The cover houses a micro servo's gears and mounts it; x runs from the case's middle, z from the servo's underside. It meets a 22.8 x 12 mm case at z = 14.2, over a deck 21.6 x 10.8 and 0.8 high, takes four 1.2 mm thread-forming screws at (±9.95, ±4.55) up to z = 17.6, and sits on an airframe at z = 16.4 with M2 screws 28 apart. At x = 5.5 turn a 10.1 mm wheel (z 15.3-16.4), a 9.7 mm wheel (18.5-21.7) whose 55-degree tab, radius 4.15-4.9, reaches z = 22.6 and must stop 90 degrees either side of +x against 0.216 N m, an 8 mm bearing (22.4-24.4, 65 N) and, from 25.3, a horn; at x = -0.5 a 0.98 mm pin ends at 24.1, with a 9.4 mm wheel (16.7-18.2) and 3.5 mm pinion (to 21.8); 100,000 yearly, with a 6.8 x 9.7 label.

The bearing and the pin must keep their distance, so one PA6-GF30 moulding holds both, with their seats formed by the same core. The bearing's seat is 8.01 mm across, a slip fit, so the cover slides over the bearing and lifts off again. Its shoulder touches the outer ring only.

Below the seat the tab runs in an arc whose two ends are the stops. The pin's blind hole starts at z = 21.85, which leaves the pinion 0.05 mm of end play.

The gears are tallest at the output. A turret 11.6 across covers the bearing, a 5.1 mm lobe covers the pinion, and the roof slopes at 13.5 degrees to the other end, with a 0.1 mm recess for the label. The tabs are 2.5 thick and 32 over all, with 2.4 mm holes. Screw pilots are 1.0 across and 4 deep, so about 3 mm of thread holds. A rebate takes the deck with 0.05 mm of play.

The model, in build123d:

```python
"""Gear cover."""

from collections import namedtuple
from math import acos, cos, radians, sin
from build123d import *

CASE_L, CASE_W, CASE_R = 22.8, 12, 0.5
DRAFT = 0.5
BASE_H = 3.8
MIDDLE_H = 10.4
COVER_Z = BASE_H + MIDDLE_H
INNER_R = 0.4
SCREW_X, SCREW_Y = 9.95, 4.55
SCREW_CLEAR_D, SCREW_PILOT_D, SCREW_PILOT_L = 1.4, 1, 4
BOSS_R = 1.25
CORNERS = [(sx, sy) for sx in (1, -1) for sy in (1, -1)]
SCREWS = [(sx * SCREW_X, sy * SCREW_Y) for sx, sy in CORNERS]
TAB_L, TAB_Z, TAB_T = 32, 16.4, 2.5
MOUNT_PITCH, MOUNT_D = 28, 2.4  # ISO 273 clearance holes for M2
TAB_TOP = TAB_Z + TAB_T
SLOPE, SLOPE_X, ROOF_Z = 13.5, -10.8, 22.9
OUT_X, TURRET_D, TURRET_Z = 5.5, 11.6, 25.1
LOBE_D, LOBE_Z, PIN_BOSS_D = 5.1, 23.3, 2.4
TURRET_EDGE_R, TURRET_BLEND, TURRET_FOOT_R = 0.3, 0.6, 0.15
GATE_MARK_X, GATE_MARK_D, GATE_MARK_H = 0.5, 1.5, 0.1
LABEL_AT = 4.2
LABEL_L = 6.8
LABEL_W = 9.7
LABEL_R = 1
LABEL_GAP, LABEL_SINK = 0.15, 0.1
COVER_WALL, ROOF_T = 0.9, 0.95
REBATE_WALL = 0.55
WHEEL_ROOM_R, GEAR_ROOM_R, PINION_ROOM_R = 5.15, 5, 1.9
SHAFT_HOLE_D, RING_RELIEF_D, RING_RELIEF_H = 5.3, 6.6, 0.1
LEAD_IN = 0.3
BEARING_SLIP = 0.01
Mesh = namedtuple("Mesh", "module pinion wheel shift addendum swell backlash undercut", defaults=[0])
MESH_3 = Mesh(0.3, 10, 30, 0.25, 0.95, 0.05, 0.03)
MESH_4 = Mesh(25.4 / 72, 8, 26, 0.1, 0.9, 0.15, 0.02, 0.03)  # 72 diametral pitch
PIN_X = OUT_X - MESH_3.module * (MESH_3.pinion + MESH_3.wheel) / 2
WHEEL_1_W, WHEEL_2_W, WHEEL_3_W, WHEEL_4_W = 0.7, 1.1, 1.5, 3.2
WHEEL_GAP = 0.3
RUN_PLAY = 0.02
DECK_T = 0.8
WELL_Z = 14
DECK_Z = COVER_Z + DECK_T
GEAR_1_Z = WELL_Z + WHEEL_GAP
GEAR_2_Z = GEAR_1_Z + WHEEL_1_W + WHEEL_GAP
GEAR_3_Z = GEAR_2_Z + WHEEL_2_W + WHEEL_GAP
OUTPUT_Z = GEAR_3_Z + WHEEL_3_W + WHEEL_GAP
PIN_BORE, PIN_L, PIN_Z, PIN_END_GAP = 1, 13, 11.1, 0.1
PIN_D = PIN_BORE - RUN_PLAY
BORE_LEAD_IN = 0.1
BEARING_D = 8
BEARING_W = 2
SHOULDER_H = 0.7
BEARING_Z = OUTPUT_Z + WHEEL_4_W + SHOULDER_H
TRAVEL = 90  # each way from neutral
STOP_HALF = 2 * 360 / MESH_4.wheel
STOP_IN_R = 4.15
STOP_H = 0.9
STOP_GAP = 0.15
CEILING_Z = OUTPUT_Z + WHEEL_4_W + STOP_GAP
SEAT_Z = CEILING_Z + STOP_H
FIT = 0.05
UP = (Align.CENTER, Align.CENTER, Align.MIN)
DOWN = (Align.CENTER, Align.CENTER, Align.MAX)
SLOPE_PLANE = Plane(origin=(SLOPE_X, 0, TAB_TOP), x_dir=(cos(radians(SLOPE)), 0, sin(radians(SLOPE))), z_dir=(-sin(radians(SLOPE)), 0, cos(radians(SLOPE))))


def level(z, x=0):
    return Plane(origin=(x, 0, z))


def polar(radius, angle):
    return radius * cos(angle), radius * sin(angle)


def room_sketch(z, wall, boss_r=BOSS_R, corner_r=INNER_R):
    """The case's inside, a wall's thickness in from its outside and clear of the four screw bosses."""
    with BuildSketch(level(z)) as outline:
        Rectangle(CASE_L - 2 * wall, CASE_W - 2 * wall)
        with Locations(*[(sx * (SCREW_X + boss_r), sy * (SCREW_Y + boss_r)) for sx, sy in CORNERS]):
            RectangleRounded(4 * boss_r, 4 * boss_r, boss_r, mode=Mode.SUBTRACT)
        on_wall = [v for v in outline.vertices() if abs(v.X) > CASE_L / 2 - wall - 0.01 or abs(v.Y) > CASE_W / 2 - wall - 0.01]
        fillet(on_wall, corner_r)
    return outline.sketch


def turret_sketch(turret_d, lobe_d):
    """A circle round the output, blended into a smaller one round the gear pin."""
    big, small, apart = turret_d / 2 + TURRET_BLEND, lobe_d / 2 + TURRET_BLEND, OUT_X - PIN_X
    out, pin = Vector(OUT_X, 0), Vector(PIN_X, 0)
    blend = pin + Vector(polar(small, acos((apart**2 + small**2 - big**2) / (2 * apart * small))))
    on_turret, on_lobe = (blend + (centre - blend).normalized() * TURRET_BLEND for centre in (out, pin))
    with BuildSketch(level(TAB_TOP)) as outline:
        with BuildLine():
            ThreePointArc((on_turret.X, -on_turret.Y), (OUT_X + turret_d / 2, 0), on_turret)
            ThreePointArc(on_lobe, (PIN_X - lobe_d / 2, 0), (on_lobe.X, -on_lobe.Y))
            mirror(RadiusArc(on_turret, on_lobe, TURRET_BLEND), Plane.XZ)
        make_face()
    return outline.sketch


def sector_sketch(z, inner_r, outer_r, half_angle, x=0):
    """Part of a ring, symmetric about +x."""
    a = radians(half_angle)
    with BuildSketch(level(z, x)) as outline:
        with BuildLine():
            ThreePointArc(polar(outer_r, -a), (outer_r, 0), polar(outer_r, a))
            Line(polar(outer_r, a), polar(inner_r, a))
            ThreePointArc(polar(inner_r, a), (inner_r, 0), polar(inner_r, -a))
            Line(polar(inner_r, -a), polar(outer_r, -a))
        make_face()
    return outline.sketch


with BuildPart() as cover:
    # Sloped hood, tabs and skirt
    with BuildSketch(level(TAB_Z)):
        RectangleRounded(CASE_L, CASE_W, CASE_R)
    extrude(amount=ROOF_Z - TAB_Z, taper=DRAFT)
    split(bisect_by=SLOPE_PLANE, keep=Keep.BOTTOM)
    with BuildSketch(level(TAB_Z)):
        RectangleRounded(TAB_L, CASE_W, CASE_R)
    extrude(amount=TAB_T, taper=DRAFT)
    with BuildSketch(level(COVER_Z)):
        RectangleRounded(CASE_L, CASE_W, CASE_R)
    extrude(amount=TAB_Z - COVER_Z)
    # Lobe over the last pinion, then the turret over the bearing with its boss over the gear pin, all blended
    for turret_d, lobe_d, top in ((TURRET_D - FIT, LOBE_D, LOBE_Z), (TURRET_D, PIN_BOSS_D, TURRET_Z)):
        with BuildPart():
            drum = extrude(turret_sketch(turret_d, lobe_d), amount=top - TAB_TOP, taper=DRAFT)
            fillet(drum.edges().group_by(Axis.Z)[-1], TURRET_EDGE_R)
    foot = cover.faces().filter_by(SLOPE_PLANE)[0].edges().filter_by(GeomType.LINE, reverse=True)
    fillet([edge for edge in foot if edge.center().X > PIN_X - LOBE_D], TURRET_FOOT_R)
    with Locations((GATE_MARK_X, 0, TURRET_Z)):
        Cylinder(GATE_MARK_D / 2, GATE_MARK_H, align=DOWN, mode=Mode.SUBTRACT)
    with BuildSketch(SLOPE_PLANE):
        with Locations((LABEL_AT, 0)):
            RectangleRounded(LABEL_L + 2 * LABEL_GAP, LABEL_W + 2 * LABEL_GAP, LABEL_R)
    extrude(amount=-LABEL_SINK, mode=Mode.SUBTRACT)
    with GridLocations(MOUNT_PITCH, 0, 2, 1):
        Cylinder(MOUNT_D / 2, TURRET_Z, align=UP, mode=Mode.SUBTRACT)
    # Gear room, with a rebate for the deck's rim
    with BuildPart(mode=Mode.SUBTRACT) as room:
        extrude(room_sketch(DECK_Z, COVER_WALL), amount=ROOF_Z - ROOF_T - DECK_Z)
        draft(room.faces().sort_by(Axis.Z)[1:-1], level(DECK_Z), DRAFT)
        split(bisect_by=SLOPE_PLANE.offset(-ROOF_T), keep=Keep.BOTTOM)
    extrude(room_sketch(COVER_Z, REBATE_WALL), amount=DECK_T, mode=Mode.SUBTRACT)
    chamfer(cover.faces().sort_by(Axis.Z)[0].inner_wires()[0].edges(), BORE_LEAD_IN)
    with Locations((OUT_X, 0, DECK_Z)):
        Cylinder(WHEEL_ROOM_R, GEAR_3_Z - DECK_Z, align=UP, mode=Mode.SUBTRACT)
    with Locations((OUT_X, 0, CEILING_Z)):
        Cylinder(GEAR_ROOM_R, CEILING_Z - GEAR_3_Z, align=DOWN, mode=Mode.SUBTRACT)
    with Locations((PIN_X, 0, CEILING_Z)):
        Cylinder(PINION_ROOM_R, WHEEL_4_W, align=DOWN, mode=Mode.SUBTRACT)
    # The bearing's way in, and round it the arc that the stop tab runs in; the arc's ends are the stops
    with Locations((OUT_X, 0, CEILING_Z)):
        Cylinder(STOP_IN_R, STOP_H, align=UP, mode=Mode.SUBTRACT)
    extrude(sector_sketch(CEILING_Z, SHAFT_HOLE_D / 2, GEAR_ROOM_R, TRAVEL + STOP_HALF, OUT_X), amount=STOP_H, mode=Mode.SUBTRACT)
    # Above them the bearing's seat, whole all round and a slip fit; its shoulder touches the outer ring only
    seat_r, seat_h = (BEARING_D + BEARING_SLIP) / 2, BEARING_Z + BEARING_W - SEAT_Z
    with Locations((OUT_X, 0, SEAT_Z)):
        Cone(STOP_IN_R, seat_r, BORE_LEAD_IN, align=UP, mode=Mode.SUBTRACT)
        Cylinder(seat_r, seat_h, align=UP, mode=Mode.SUBTRACT)
        Cylinder(RING_RELIEF_D / 2, seat_h + RING_RELIEF_H, align=UP, mode=Mode.SUBTRACT)
        Cylinder(SHAFT_HOLE_D / 2, TURRET_Z - SEAT_Z, align=UP, mode=Mode.SUBTRACT)
    # Blind holes for the gear pin and the case screws
    with Locations((PIN_X, 0, CEILING_Z)):
        Cylinder(PIN_D / 2, PIN_Z + PIN_L + PIN_END_GAP - CEILING_Z, align=UP, mode=Mode.SUBTRACT)
        Cone(PIN_D / 2 + BORE_LEAD_IN, PIN_D / 2, BORE_LEAD_IN, align=UP, mode=Mode.SUBTRACT)
    with Locations(*[(x, y, COVER_Z) for x, y in SCREWS]):
        Cylinder(SCREW_PILOT_D / 2, SCREW_PILOT_L, align=UP, mode=Mode.SUBTRACT)
        Cone(SCREW_CLEAR_D / 2, SCREW_PILOT_D / 2, LEAD_IN, align=UP, mode=Mode.SUBTRACT)

result = cover.part
```
